The right wall of a small indoor tracked robot carries that side's wheels, motor and deck. From the rear axle (x) and floor (z), M6 axles pass at (0, 23.6), (84, 23.6), (174.5, 23.6), (65, 90.5) and (202, 58), the last adjustable by -2 to +4 in x; a gear motor of 0.2 N m, 0.8 at peak, bears on the inner face, with a 12 mm boss at (-31.5, 61.5) and six M3 threads on a 31 mm circle centred 7 mm lower, two of them level with its centre; cross plates take M3 screws at (-67.7, 61), (-64.8, 72.6), (124, 86.5), (153, 86.5), (151, 45), (171, 45), (181.1, 80) and (192.7, 67.5). The deck's underside is at z = 121, with M4 screws at x = -32.5 and 93.5, 10.5 mm inboard of the outer face, 25 N on each, and a circuit board between them from x = 13 to 80; 1,000 a year.

Nearly everything here is a hole in one plane, so I laser cut the plate from 2 mm 5052 aluminium, which also bends. The deck needs a horizontal seat, and I fold it from the plate's own top edge as two tabs, 23 and 22 mm wide, on one bend line. They end at x = -20 and begin again at 82, so the circuit board passes between them. Each has a hole for an M4 clinch nut, because 2 mm of sheet is too thin for a good thread. At the narrower tab's root 25 N x 9.5 mm over 22 x 2² / 6 gives 16 MPa, against a yield of 193.

The lower edge rises between the road axles and drops to a round ear of 8 mm radius at each, which leaves 4.9 mm of metal round the 6.2 mm hole. The idler gets a slot 12.2 mm long for its travel. The motor's boss centres in a 12.3 mm hole. Windows in the middle take out weight.

The model, in CadQuery:

```python
"""Right side plate."""

from math import cos, radians, sin
import cadquery as cq

SHEET, BEND_R = 2, 2
FOLD = SHEET + BEND_R
M3_CLEAR = 3.4
M6_HOLE = 6.2
CLINCH = {3: (4.2, 6.3, 1.5), 4: (5.4, 7.9, 2)}  # self-clinching nuts M3 and M4: the hole, and the body across and high
KNUCKLE_R = 1.6
GROUSER = 3
WHEEL_D = 38
RIM_R = WHEEL_D / 2 + KNUCKLE_R + 0.02  # from an axle to the line of a link's pins
ROAD_Z = GROUSER + RIM_R
AXLES = {"rear": (0, ROAD_Z), "middle": (84, ROAD_Z), "front": (174.5, ROAD_Z), "idler": (202, 58), "top": (65, 90.5)}
TAKE_UP = (-2, 4)  # the idler axle's travel in x: it takes up one track link's length, and is set for 5 to 8 mm of sag in the track
SPROCKET = (-31.5, 61.5)
MOTOR_OFFSET = 7
MOTOR_PCD = 31
BOSS_D = 12
HULL_Y = 70
AXLE_EAR = 8
DECK_Z = 121
DECK_SCREWS = [(-32.5, 59.5), (93.5, 59.5)]
DECK_TABS, TAB_Y = [(-43, -20), (82, 104)], 52
FLANGE_HOLE = 9
CROSS = {"floor": ((161, 54), 0, (-10, 10)), "front deck": ((147, 95.5), 0, (-23, 6)), "nose": ((192.5, 81), 47, (-7, 10)), "rear": ((-75, 69), -76, (-6, 6))}


def polar(r, angle):
    return r * cos(radians(angle)), r * sin(radians(angle))


def outline(*corners):
    """A sketch through the corners (x, y), or (x, y, radius) where one is rounded."""
    points = [c[:2] for c in corners]
    sketch = cq.Sketch().polygon([*points, points[0]])
    for x, y, *r in corners:
        if r:
            sketch = sketch.reset().vertices(cq.selectors.NearestToPointSelector((x, y, 0))).fillet(r[0])
    return sketch.reset()


def cross_frame(name):
    (x, z), tilt, _ = CROSS[name]
    return cq.Location((x, 0, z), (0, 1, 0), tilt)


def point(frame, *place):
    return (frame * cq.Location(place)).toTuple()[0]


CROSS_SCREWS = [(p[0], p[2]) for name, (_, _, screws) in CROSS.items() for x in screws for p in [point(cross_frame(name), x, 0, -FLANGE_HOLE)]]
MOTOR_HOLES = [polar(MOTOR_PCD / 2, 60 * k) for k in range(6)]
MOTOR_PLACES = [(SPROCKET[0] + x, SPROCKET[1] - MOTOR_OFFSET + z) for x, z in MOTOR_HOLES]

top, (idler_x, idler_z) = DECK_Z - FOLD, AXLES["idler"]
idler_middle = (idler_x + sum(TAKE_UP) / 2, idler_z)

windows = (
    cq.Workplane("XZ")
    .placeSketch(
        outline((10, 55.5, 3.5), (55, 55.5, 3.5), (60, 72, 3.5), (15, 72, 3.5)),
        outline((70, 55.5, 3.5), (129, 55.5, 3.5), (136, 72, 3.5), (76, 72, 3.5)),
        outline((78, 97, 2), (103, 97, 1.5), (85.5, 111, 2), (78, 111, 2)),
    )
    .extrude(-SHEET)
)

plate = (
    cq.Workplane("XZ")
    .placeSketch(
        outline((-76.5, 51.5, 5), (-3, 17.5), (3, 17.5), (36, 29, 4), (60, 29, 4), (78, 24), (89, 21), (110, 29, 4), (146, 29, 4), (171, 18.5),
                (180, 19.5), (208, 53.5), (206, 61), (176.5, 93, 2), (119, 93, 4), (94, 110, 2), (99, 113.5, 2), (106, 113.5, 1.5), (106, top),
                (-43, top), (-43, 108.5), (-15, 106.5, 2.5), (-15, 100, 2.5), (-68.5, 85, 5))
    )
    .extrude(-SHEET)
    .pushPoints([AXLES[k] for k in ("rear", "middle", "front")])
    .circle(AXLE_EAR)
    .extrude(-SHEET)
    .pushPoints([idler_middle])
    .slot2D(sum(TAKE_UP) + 2 * AXLE_EAR, 2 * AXLE_EAR)
    .extrude(-SHEET)
    .pushPoints([(-42.5, 112.4)])  # ear with a spare hole
    .circle(4.5)
    .extrude(-SHEET)
    .pushPoints([axle for name, axle in AXLES.items() if name != "idler"])
    .circle(M6_HOLE / 2)
    .cutBlind(-SHEET)
    .pushPoints([idler_middle])
    .slot2D(TAKE_UP[1] - TAKE_UP[0] + M6_HOLE, M6_HOLE)
    .cutBlind(-SHEET)
    .pushPoints([SPROCKET])
    .circle((BOSS_D + 0.3) / 2)
    .cutBlind(-SHEET)
    .pushPoints([*CROSS_SCREWS, *MOTOR_PLACES, (61.5, 43), (-42.5, 112.4)])
    .circle(M3_CLEAR / 2)
    .cutBlind(-SHEET)
    .pushPoints([(66, 73.5)])  # spare cable hole
    .circle(8 / 2)
    .cutBlind(-SHEET)
    .cut(windows)
)

for (x0, x1), (x, y) in zip(DECK_TABS, DECK_SCREWS):
    bend = (
        cq.Workplane("XY", origin=(x0, 0, top))
        .rect(x1 - x0, SHEET, centered=False)
        .revolve(90, (1, FOLD, 0), (0, FOLD, 0))
    )
    tab = (
        cq.Workplane("XY", origin=(0, 0, DECK_Z))
        .placeSketch(outline((x0, FOLD), (x1, FOLD), (x1, HULL_Y - TAB_Y, 3), (x0, HULL_Y - TAB_Y, 3)))
        .extrude(-SHEET)
        .pushPoints([(x, HULL_Y - y)])
        .circle(CLINCH[4][0] / 2)
        .cutBlind(-SHEET)
    )
    plate = plate.union(bend).union(tab)

result = plate
```
